- Outboard half of a hollow landing skid for a 0.83 kg camera quadcopter. It is joined for good to an inboard half.
- Datum: floor, aircraft's mid-plane (x), middle of the skid (y).
- Two sockets take the leg tops at x 56, y ±54.5, z 78. Going up, their axes lean 20° inward and 17° toward the skid's middle. Each bore tapers from 12.7 to 11.3 mm and is 8.7 mm deep. Its mouth flares to 14 mm over the first 0.35 mm. A 1.7 mm screw, driven from inboard, holds each leg in its socket and bites only in the inboard half.
- The inboard half meets this one along the middle of legs and runner. The outside diameter there is 14 mm at the socket and 9 mm at the runner, which lies at x 67.5.
- One leg carries a compass module of 12 x 4.4 x 1.6 mm, 25 mm up, its outboard face at x 67.8. Leads of 1.1 mm run down the legs.
- Hard landing: 41 N up and 20 N sideways on one leg.
- Outdoors, on grass and stone.
- 80,000 a year.

A closed tube is the lightest leg for this bending, but no core could be drawn out of its bent inside. I split it along the bow of the legs, so each half opens sideways from a plain mould, and weld the halves. The shoulder round each spigot leans with the leg, and left whole it would stand up to 0.8 mm in the way of the outer steel near the seam. So it is cut down there, and runs level along x from the seam and the spigot's foot. This leaves a gap of up to 1 mm under the socket on both sides of the leg, but four fifths of the shoulder still bear, and the spigot itself stays whole. Inside, the leg's hollow starts 10.4 mm wide, like the spigot's, which makes the wall 1.8 mm there. With a wall of 1.6 mm it would start at 10.8 mm, and the step under the spigot would hook the core by up to 0.5 mm near the seam.

The weld is ultrasonic, and the model shows the seam as it is afterwards. The mould must add an energy director along the middle of this half's seam, a ridge 0.5 mm wide and 0.4 mm high.

PC-ABS takes knocks and welds well. The wall is 1.6 mm. Each leg ends in a tapered spigot, 12.6 mm at the root and 8.5 mm long, which sits in its socket with about 0.04 mm to spare. The root is the weakest section. With both halves welded it is about 10.3 mm inside and has a modulus of 110 mm³. The load gives 20 x 78 + 41 x 11.5 = 2,030 N mm, so 18 MPa, against a yield near 50.

Two ribs, 8 mm apart, carry the compass at x 67.8. Both legs have them, so the skid is the same from either end and one mould serves both sides of the aircraft.

The model, in build123d:

```python
"""Skid outer half. The skid is hollow and welded from two halves.

The seam is shown as it is after welding, without the energy director that the mould adds.

y runs aft from the middle of the aircraft's rotors, so the skid's own middle lies at y = -42.
"""

import functools
import math
from build123d import *

SKID_Y = -42
LEG_TOP = (56, 54.5, 78)  # middle of the seam between leg and socket, from the skid's middle
LEG_LEAN = (20, 17)  # outward, and fore or aft
RUNNER_X, RUNNER_D, RUNNER_BEND = 67.5, 9, 8
LEG = [(*LEG_TOP, 14), (61, 58.3, 63, 11.5), (65, 60.5, 43, 9.8), (67, 61.3, 27, 9.2), (RUNNER_X, 61.3, RUNNER_D / 2 + RUNNER_BEND, RUNNER_D)]
LEG_WALL = 1.6
COMPASS_Z = 25
COMPASS_RIBS = (67.8, 8)
TENON, TENON_CONE = (6.3, 5.6, 8.5), 0.35  # radius at the root and the tip, length; height of its seat
CROSS_SCREW = Pos(7.1, 0, 5.5) * Rot(0, 90, 0)


def even(rows, steps, count):
    """Rows at even steps, on curves that pass through the given ones and never overshoot them."""
    rates = [[(v - u) / h for u, v in zip(a, b)] for a, b, h in zip(rows, rows[1:], steps)]
    slopes = [rates[0], *([2 * p * q / (p + q) if p * q > 0 else 0 for p, q in zip(a, b)] for a, b in zip(rates, rates[1:])), rates[-1]]
    out = []
    for i in range(count):
        s, k = i * sum(steps) / (count - 1), 0
        while k < len(steps) - 1 and s > steps[k]:
            s, k = s - steps[k], k + 1
        t, h = s / steps[k], steps[k]
        out.append([(1 + 2 * t) * (1 - t) ** 2 * a + t * (1 - t) ** 2 * h * p + t * t * (3 - 2 * t) * b + t * t * (t - 1) * h * q
                    for a, b, p, q in zip(rows[k], rows[k + 1], slopes[k], slopes[k + 1])])
    return out


def socket_plane(side, end):
    """On the seam of a leg, with z up along the leg and x toward the middle of the aircraft."""
    x, y, z = LEG_TOP
    up = Vector(-side * math.tan(math.radians(LEG_LEAN[0])), -end * math.tan(math.radians(LEG_LEAN[1])), 1).normalized()
    inward = Vector(-side, 0, 0)
    return Plane((side * x, SKID_Y + end * y, z), x_dir=inward - up * inward.dot(up), z_dir=up)


def leg_line():
    """Middles, directions and diameters of the rear leg at +x, from its seam down to the runner's bend."""
    rows = even(LEG, [a[2] - b[2] for a, b in zip(LEG, LEG[1:])], 7)
    spots = [Vector(x, SKID_Y + y, z) for x, y, z, d in rows]
    ways = [-socket_plane(1, 1).z_dir, *((b - a).normalized() for a, b in zip(spots, spots[2:])), Vector(0, 0, -1)]
    return spots, ways, [row[3] for row in rows]


@functools.cache
def skid_loop(wall=0, widest=LEG[0][3] / 2):
    """Both legs and the runner of the skid at +x, or the room inside them; no leg's radius is over widest."""
    spots, ways, sizes = leg_line()
    rings = [Wire.make_circle(min(d / 2 - wall, widest), Plane(spot, x_dir=Vector(1, 0, 0) - way * way.X, z_dir=way)) for spot, way, d in zip(spots, ways, sizes)]
    middle = spots[-1] - Vector(0, RUNNER_BEND, 0)
    bend = Solid.revolve(Face(rings[-1]), -90, Axis(middle, (1, 0, 0)))
    runner = Solid.make_cylinder(RUNNER_D / 2 - wall, middle.Y - SKID_Y, Plane((RUNNER_X, SKID_Y, RUNNER_D / 2), x_dir=(1, 0, 0), z_dir=(0, 1, 0)))
    half = Solid.make_loft(rings).fuse(bend, runner)
    return half.fuse(half.mirror(Plane.XZ.offset(-SKID_Y)))


def turned(outline):
    """The solid of an outline (radius, z) about z."""
    return Solid.revolve(Face(Wire.make_polygon([(r, 0, z) for r, z in outline])), 360, Axis.Z)


def post(d, z0, z1, draft=0.7):
    """A round boss or core pin of diameter d at z0, which narrows toward z1."""
    return turned([(0, z0), (d / 2, z0), (d / 2 - abs(z1 - z0) * math.tan(math.radians(draft)), z1), (0, z1)])


def rounded(w, l, r, z=0):
    """A rectangle with round corners at a height."""
    outline = Wire.make_rect(w, l, Plane.XY.offset(z))
    return outline.fillet_2d(r, outline.vertices()) if r else outline


def block(w, l, z0, z1, r=0, draft=1):
    """A block of w by l at z0, which narrows toward z1."""
    less = abs(z1 - z0) * math.tan(math.radians(draft))
    return Solid.make_loft([rounded(w, l, r, z0), rounded(w - 2 * less, l - 2 * less, r and r - less, z1)], ruled=True)


def along_y(outline, y0, y1, radius=0):
    """The prism of an outline (x, z) from y0 to y1."""
    wire = Wire.make_polygon([(x, y0, z) for x, z in outline])
    if radius:
        wire = wire.fillet_2d(radius, wire.vertices().group_by(Axis.Z)[0])
    return Solid.extrude(Face(wire), (0, y1 - y0, 0))


def cross_screw_place(side, end):
    """Where the head of the screw through a socket bears."""
    return socket_plane(side, end).location * CROSS_SCREW


def skid_outboard():
    """All that lies outboard of the seam between a skid's halves."""
    spots, plane = leg_line()[0], socket_plane(1, 1)
    line = [plane.from_local_coords((0, 0, 30)), *spots, Vector(RUNNER_X, 0, -20)]
    return along_y([(p.X, p.Z) for p in line] + [(120, -20), (120, line[0].Z)], SKID_Y - 100, SKID_Y + 100)


@functools.cache
def whole_skid():
    root, tip, length = TENON
    planes = [socket_plane(1, end) for end in (1, -1)]
    with BuildPart() as skid:
        add(skid_loop())
        add([plane * turned([(0, 0), (LEG[0][3] / 2 - 0.05, 0), (root, TENON_CONE), (tip, length), (0, length)]) for plane in planes])
        add(skid_loop(LEG_WALL, root - 1.1), mode=Mode.SUBTRACT)  # starts as wide as the spigot's hollow, so that no step hooks the core
        add([plane * turned([(0, -0.3), (root - 1.2, -0.3), (root - 1.08, 0), (tip - LEG_WALL - 0.6, length + 1), (0, length + 1)]) for plane in planes], mode=Mode.SUBTRACT)
        add([Plane((cross_screw_place(1, end) * Pos(0, 0, -3.6)).position, z_dir=(1, 0, 0)) * post(4, -1.4, 1.5, 2) for end in (1, -1)])  # bosses of the cross screws, which all fall to the inboard half
    return skid.part


def compass_ribs():
    """Across the channel of both legs."""
    face, apart = COMPASS_RIBS
    rib = Plane.YZ * block(1.5 * RUNNER_D, 1, face, face + RUNNER_D / 2, draft=-1)
    return [Pos(0, SKID_Y + end * LEG[-1][1], COMPASS_Z + way * apart / 2) * rib & skid_loop(LEG_WALL / 2) for end in (1, -1) for way in (1, -1)]


def shoulder_cuts():
    """Beside both spigots, where the shoulder would hook the outer steel. They run level along x and spare the spigots."""
    cuts = []
    for end in (1, -1):
        plane = socket_plane(1, end)
        spigot = plane * post(2 * TENON[0] + 0.04, 4, -4, 0)
        for way, edge, foot in ((-end, -0.6, 0.1), (end, -0.1, 0.5)):  # the seam meets the shoulder lower on the side away from the skid's middle
            side = [(7.5, edge), (6.25, foot), (5.9, 1.05), (4.6, 2), (7.5, 2)]  # distance from the leg's axis, height along it
            face = Face(Wire.make_polygon([plane.from_local_coords((0, way * y, z)) for y, z in side]))
            cuts.append(Solid.extrude(Pos(-2, 0, 0) * face, (10, 0, 0)) - spigot)
    return cuts


with BuildPart() as half:
    add(whole_skid())
    add(skid_outboard(), mode=Mode.INTERSECT)
    add(shoulder_cuts(), mode=Mode.SUBTRACT)
    add(compass_ribs())

result = half.part
```
